On the drive end of a small ball screw, something has to clamp the support bearing's inner ring and stay tight through years of starts and reversals. That is this part.

It presses on a 5 mm long spacer, 9.5 mm in outside diameter. Taking the spacer's rear face as zero, the screw's M6 × 0.75 thread runs from 0.5 to 7 mm, and a coupling begins at 8 mm. Around the axis there is a free radius of 10 mm once the screw is built in; the nut is tightened before that, on the bench. A fixed ring with a 16 mm bore ends level with the spacer, so a spanner can only come from behind it.

The thrust is 1,300 N in either direction, at up to 3,000 rpm. It must come off without spoiling the screw's thread, since the bearing can be replaced. We need 300 a year.

A plain M6 × 0.75 nut could work loose under reversing thrust, so this one carries its own lock: a radial M3 thread for a set screw with a brass tip. The tip grips the screw's thread without marking it.

The outside is 14 mm. That gives a 4 mm wall, which just holds a 4 mm set screw, and keeps the nut clear of the fixed ring's 16 mm bore. The length of 6.5 mm covers 6 mm of the thread and leaves 1.5 mm to the coupling. Two flats, 12 mm apart, take a thin spanner; the set screw enters through the round side between them.

The nut is turned from C45 with its thread and bearing face in one chucking, because a face out of square would bend the slender screw end. The bearing face stays as turned, since grinding it in a second clamping could lose that squareness. The piece is then blackened.

The part in CadQuery (millimetres):

```python
"""Locknut."""

import cadquery as cq

LEAD_IN = 0.4
JOURNAL_D = 6
LOCKNUT_D, LOCKNUT_L, LOCKNUT_FLATS = 14, 6.5, 12

locknut = (
    cq.Workplane("XY")
    .circle(LOCKNUT_D / 2)
    .extrude(LOCKNUT_L)
    .edges("%CIRCLE")
    .chamfer(LEAD_IN)
    .intersect(
        cq.Workplane("XY").rect(LOCKNUT_FLATS, LOCKNUT_D).extrude(LOCKNUT_L)
    )
    .cut(cq.Workplane("XY").circle(JOURNAL_D / 2).extrude(LOCKNUT_L))
    .cut(
        cq.Workplane("XZ", origin=(0, -LOCKNUT_D / 2, LOCKNUT_L / 2))
        .circle(3 / 2)
        .extrude(-LOCKNUT_D / 2)
    )
)

result = locknut
```
